- Carries the pump unit on the back of a drone's liquid tank, and leads the liquid into it.
- Tank side: flat HDPE face with a 25 mm hole, the datum. The flat reaches 24 mm below the hole's centre, and more above and to the sides.
- Pump side: a round nose, 31 mm in diameter, with a 30 × 2 mm O-ring on it. It ends 3.6 mm from the tank's face. Behind the O-ring, from 5.9 mm off that face, it is thicker: 33.6 mm, growing to 34.2 mm at 16 mm, where the pump's 54 mm barrel begins.
- The pump's two ears have 3.8 mm holes, 20 mm each side of the centre and 33 mm above it. They bear 36 mm from the tank's face.
- The pump unit weighs about 1.1 kg and comes off for repair.
- Flow 14 litres a minute, under the tank's own head only.
- Pesticide and fertiliser, vibration. Make 40,000 a year.

The tank's wall is too thin to hold screws, so this part is welded to it and takes them instead. That settles the material: HDPE, injection moulded.

A 3 mm plate, up to 56 mm wide and 63 mm tall, spreads the weld over the flat and stays within its lower edge. A socket on it receives the pump's nose. Its bore opens from 34 to 34.6 mm, and where the O-ring sits it leaves a gap of 1.6 mm for the 2 mm cord, a squeeze of about a fifth. The seal works radially, so it doesn't depend on screw tension in soft plastic.

Two bosses reach out 36 mm to the ears. With the nose held in the socket below and the screws above, the 1.1 kg unit can't tilt. Each boss has a 2.95 mm hole, 14 mm deep, for a tapping screw, and is cored from the back, with 2.5 mm left between. That keeps its walls thin enough not to sink.

CAD program (OpenSCAD, mm):

```openscad
// Outlet flange, welded on the tank. The origin is on the axis of the tank's hole, 36 mm out from the tank's face, where the pump's ears bear; z points away from the tank, y up.

$fn = 96;

SUMP_Y = 40;
PUMP_AT = [0, 4, -315];
PUMP_EARS = [[-20, 33], [20, 33]];
FLANGE_Z = PUMP_AT[1] - SUMP_Y;

// Right-hand corners of the plate: x, y, radius
LOW = [24, -23, 12];
HIGH = [28, 40, 7];
PLATE = 3;
PLATE_DRAFT = 2;

eps = 0.01;

// A rounded corner of the plate and its mirror image, narrowing by the draft.
// inward is 1 where the plate lies above the corner, -1 where it lies below.
module corners(corner, inward) {
    lean = atan((HIGH[0] - LOW[0]) / (HIGH[1] - LOW[1]));
    r = corner[2];
    x = corner[0] + inward * r * tan(lean) - r / cos(lean);
    for (side = [-1, 1])
        translate([side * x, corner[1] + inward * r, FLANGE_Z])
            cylinder(r1 = r, r2 = r - PLATE * tan(PLATE_DRAFT), h = PLATE);
}

module plate() {
    hull() {
        corners(LOW, 1);
        corners(HIGH, -1);
    }
}

module bore() {
    rotate_extrude()
        polygon([
            [0, FLANGE_Z - eps], [12.5, FLANGE_Z - eps], [12.5, FLANGE_Z],
            [12.6, FLANGE_Z + 3], [17, FLANGE_Z + 3],
            [17.3, -20], [17.3, -20 + eps], [0, -20 + eps]
        ]);
}

// A rod along z, narrowing by the draft; start lengthens it backwards.
module rod(diameter, length, draft, start = 0) {
    translate([0, 0, -start])
        cylinder(
            r1 = diameter / 2 + start * tan(draft),
            r2 = diameter / 2 - length * tan(draft),
            h = length + start
        );
}

difference() {
    union() {
        plate();
        translate([0, 0, FLANGE_Z + 1])
            cylinder(r1 = 20.4, r2 = 20, h = -20 - FLANGE_Z - 1);
        for (at = PUMP_EARS)
            translate([at[0], at[1], FLANGE_Z + 2])
                rod(8.4, -FLANGE_Z - 2, 0.8);
    }
    bore();
    for (at = PUMP_EARS) {
        translate([at[0], at[1], 0])
            rotate([180, 0, 0])
                rod(2.95, 14, 0.6, eps);
        translate([at[0], at[1], FLANGE_Z])
            rod(4.6, -FLANGE_Z - 16.5, 1, eps);
    }
}
```
